- Holds a fan behind a cabinet door, so that its air passes only through the door's slots and doesn't circle inside.
- Fan: 92 × 92 × 25 mm, with an opening of 88 mm and M4 screws on an 82.5 mm square.
- Door: flat steel sheet, 1.9 mm. Its slots fill a field 84 × 86 mm, centred on the fan.
- A second fan sits 120 mm above or below.
- The fan must stand off the door, so that air from the outer slots reaches its whole opening.
- It has to be replaceable from inside with one key.
- Load: 95 g of fan, and the door being shut.
- 40 a year.

A fan screwed flat on the door would use only the slots straight in front of its blades. So it sits on a shallow tray that opens towards the door: 108 mm square, 17 mm high, with the fan on its floor. Inside, 104 mm covers the whole field of slots, and two trays at 120 mm leave 12 mm between them for the welding torch.

The tray is 1.9 mm steel, the same as the door, so the two weld well. It is cut by laser and its four edges are bent up. The rim is welded to the door, which closes the way round the fan but for small gaps at the corners, and both are powder coated together.

The floor has an 88 mm hole, as large as the fan's own. Four press-in M4 nuts round it take the fan's screws, so a fan is changed from inside with one key.

CAD program (build123d, mm):

```python
"""Fan shroud. A tray whose rim is welded to the door, so that the fan draws only through the door's slots."""

import math
from build123d import *

UP = (0, 0, 1)
RIGHT = (1, 0, 0)
LEFT = (-1, 0, 0)
BACK = (0, 1, 0)
FRONT = (0, -1, 0)
CUT, SIDES = Mode.SUBTRACT, (-1, 1)
CLINCH = {3: (4.2, 6.3, 1.5), 4: (5.4, 7.9, 2), 5: (6.4, 8.7, 2), 6: (8.7, 11, 4)}  # self-clinching nuts: hole, body, height
GAUGE_14 = 1.9


def four(x, y):
    return [(a * x, b * y) for a in SIDES for b in SIDES]


def facing(point, way):
    """A place at that point whose z axis points that way."""
    return Plane(origin=point, z_dir=way).location


def path(corners):
    """The closed wire through corners (x, y) or (x, y, radius)."""
    ends = []
    for before, corner, after in zip([corners[-1], *corners], corners, [*corners[1:], corners[0]]):
        p = Vector(corner[:2])
        u, v = (Vector(before[:2]) - p).normalized(), (Vector(after[:2]) - p).normalized()
        radius, half = corner[2] if len(corner) > 2 else 0, math.radians(u.get_angle(v)) / 2
        ends.append((p + u * (radius / math.tan(half)), p + (u + v).normalized() * (radius / math.sin(half) - radius), p + v * (radius / math.tan(half))) if radius else (p, None, p))
    edges = []
    for (start, middle, end), (following, _, _) in zip(ends, [*ends[1:], ends[0]]):
        if middle is not None:
            edges.append(Edge.make_three_point_arc(start, middle, end))
        if (following - end).length > 1e-6:
            edges.append(Edge.make_line(end, following))
    return Wire(edges)


def shifted(corners, by, closed=True):
    """The outline moved to its left (inward, if it runs anticlockwise), with its radii."""
    out = []
    for k, corner in enumerate(corners):
        p, before, after = Vector(corner[:2]), Vector(corners[k - 1][:2]), Vector(corners[(k + 1) % len(corners)][:2])
        u, v = (p - before).normalized(), (after - p).normalized()
        if not closed:
            u, v = v if k == 0 else u, u if k == len(corners) - 1 else v
        q = p + Vector(-u.Y - v.Y, u.X + v.X) * (by / (1 + u.dot(v)))
        radius = corner[2] if len(corner) > 2 else 0
        out.append((q.X, q.Y, max(radius - math.copysign(1, u.cross(v).Z) * by, 0) if radius else 0))
    return out


class Contour(BaseSketchObject):
    """A polygon with rounded corners."""

    def __init__(self, corners, mode=Mode.ADD):
        face = Face(path(corners))
        super().__init__(face if face.normal_at().Z > 0 else -face, mode=mode)


class Strip(Contour):
    """The section of bent sheet about its middle line."""

    def __init__(self, points, thickness, radius, mode=Mode.ADD):
        middle = [points[0], *((*p, radius + thickness / 2) for p in points[1:-1]), points[-1]]
        super().__init__(shifted(middle, thickness / 2, False) + shifted(middle, -thickness / 2, False)[::-1], mode)


def pad(corners, z0, z1, mode=Mode.ADD):
    """Extrudes the outline from z0 to z1."""
    with BuildSketch(Plane.XY.offset(z0)) as outline:
        Contour(corners)
    extrude(outline.sketch, z1 - z0, mode=mode)


def slab(x0, x1, y0, y1, z0, z1, radius=0, mode=Mode.ADD):
    pad([(x0, y0, radius), (x1, y0, radius), (x1, y1, radius), (x0, y1, radius)], z0, z1, mode)


def sink(spots, way, profile):
    """Cuts a hole of that profile (radius, depth) at each spot of a face that looks that way."""
    tool = Solid.revolve(Face(Wire.make_polygon([(0, 0, -profile[0][1]), *((r, 0, -depth) for r, depth in profile)])), 360, Axis.Z)
    with Locations(*(facing(spot, way) for spot in spots)):
        add(tool, mode=CUT)


def drill(spots, way, d, depth, lead=0, over=0):
    sink(spots, way, [*([(d / 2 + lead, 0), (d / 2, lead)] if lead else [(d / 2, -over)]), (d / 2, depth), (0, depth)])


def tray(width, length, thickness, height, flanges="LRFB"):
    """A sheet on z = 0, from the origin, with edges bent up: left, right, front, back."""
    zone, gap = 2 * thickness, thickness + 0.3
    low, high = [zone * ("L" in flanges), zone * ("F" in flanges)], [width - zone * ("R" in flanges), length - zone * ("B" in flanges)]
    slab(low[0], high[0], low[1], high[1], 0, thickness)
    edges = {"F": ((0, 0), BACK, RIGHT, width, "LR"), "R": ((width, 0), LEFT, BACK, length, "FB"), "B": ((width, length), FRONT, LEFT, width, "RL"), "L": ((0, length), RIGHT, FRONT, length, "BF")}
    for corner, inward, along, span, neighbours in (edges[name] for name in flanges):
        start, end = (name in flanges for name in neighbours)
        plane = Plane(origin=corner, x_dir=inward, z_dir=along)
        with BuildSketch(plane.offset(zone * start)) as bend:
            Strip([(zone, thickness / 2), (thickness / 2, thickness / 2), (thickness / 2, zone + thickness)], thickness, thickness)
        extrude(bend.sketch, span - zone * (start + end))
        with BuildSketch(plane.offset(gap * start)) as leg:
            Contour([(0, zone + thickness), (thickness, zone + thickness), (thickness, height), (0, height)])
        extrude(leg.sketch, span - gap * (start + end))


FAN_HOLES = four(41.25, 41.25)
FAN_STAND = 17
FAN_SHROUD = 108

t, middle = GAUGE_14, FAN_SHROUD / 2
with BuildPart() as shroud:
    tray(FAN_SHROUD, FAN_SHROUD, t, FAN_STAND)
    drill([(middle, middle, t)], UP, 88, t)
    drill([(middle + x, middle + y, t) for x, y in FAN_HOLES], UP, CLINCH[4][0], t)

result = shroud.part
```
